Please design the fixed nut for a hand press. It sits in a grey iron crown, in a 32 H7 bore open downward. Call the bore's mouth z = 0. At z = 37 the bore ends in a shoulder with a 26 mm hole beyond it.

The steel spindle has a right-hand square thread: 24 mm outside, 18.5 mm root, pitch 6.5 mm, grooves 3 mm wide. It is screwed in from below.

A flat collar rises with the spindle and must stop against the nut at z = -8. Two M5 hexagon heads, 8 mm across flats and 3.5 mm high, stand on that collar 21 mm from the axis and must stay clear.

The spindle pushes the nut up with 8 kN and turns it with 21 N m; a hard pull gives 16 kN and 43 N m. Between jobs about 100 N hangs from it. It is greased by hand, works for decades and must neither turn nor drop. Quantity: 1,000 a year.

Steel sliding under load for decades calls for phosphor bronze. The nut is turned from bar, then bored and threaded right through, so the thread needs no run-out.

It is 45 mm long: 37 mm up to the shoulder and 8 mm proud to form the stop. Between the mouth chamfers six full turns remain. Each bears on π/4 x (24² - 19²) = 169 mm², so 8 kN gives 8 MPa. The grooves are 4 mm wide against the spindle's 3.5 mm crests, which leaves 0.5 mm of play for grease.

The outside is 32.06 h6. In the H7 bore that gives 0.019 to 0.060 mm of interference, which alone holds the nut against turning. The grip at the loose end needs a test at 43 N m. A 15 degree lead-in, 2 mm long, starts it straight.

The lowest 5 mm are reduced to 29 mm. The screw heads' corners come within 16.4 mm of the axis, so this nose passes between them with 1.9 mm to spare.

CAD program (CadQuery, mm):

```python
"""Spindle nut, standing on z = 0 with its lower end, which lies 8 mm below the bore's mouth."""

from math import radians, tan
import cadquery as cq

SPINDLE_D = 24
ROOT_D = 18.5
PITCH = 6.5
NUT_D = 32
NUT_L = 45
NUT_GRIP = 0.06
NUT_MOUTH = 25
NUT_GROOVE_W = 4
THREAD_PLAY = 0.5
NOSE_D, NOSE_L, LEAD_L, LEAD_ANGLE = 29, 5, 2, 15  # the nose meets the collar between its screws; lead-in for pressing
LEAD = LEAD_L * tan(radians(LEAD_ANGLE))


def thread_turn(inner_d, outer_d, width):
    """One turn of a square groove, centred on z = 0 where it starts."""
    helix = cq.Wire.makeHelix(PITCH, PITCH, inner_d / 2)
    depth = (outer_d - inner_d) / 2
    return (
        cq.Workplane("XZ")
        .center(inner_d / 2 + depth / 2, 0)
        .rect(depth, width)
        .sweep(helix, isFrenet=True)
    )


r = (NUT_D + NUT_GRIP) / 2
groove = thread_turn(ROOT_D - 1, SPINDLE_D + THREAD_PLAY, NUT_GROOVE_W)
nut = (
    cq.Workplane("XZ")
    .polyline([(0, 0), (NOSE_D / 2, 0), (NOSE_D / 2, NOSE_L), (r, NOSE_L), (r, NUT_L - LEAD_L), (r - LEAD, NUT_L), (0, NUT_L)])
    .close()
    .revolve(360, (0, 0), (0, 1))
    .faces(">Z")
    .workplane()
    .hole(ROOT_D + THREAD_PLAY)
    .edges("%CIRCLE")
    .edges(cq.selectors.RadiusNthSelector(0))
    .chamfer((NUT_MOUTH - ROOT_D - THREAD_PLAY) / 2)
)
for turn in range(-1, int(NUT_L / PITCH) + 2):
    nut = nut.cut(groove.translate((0, 0, turn * PITCH)))

result = nut
```
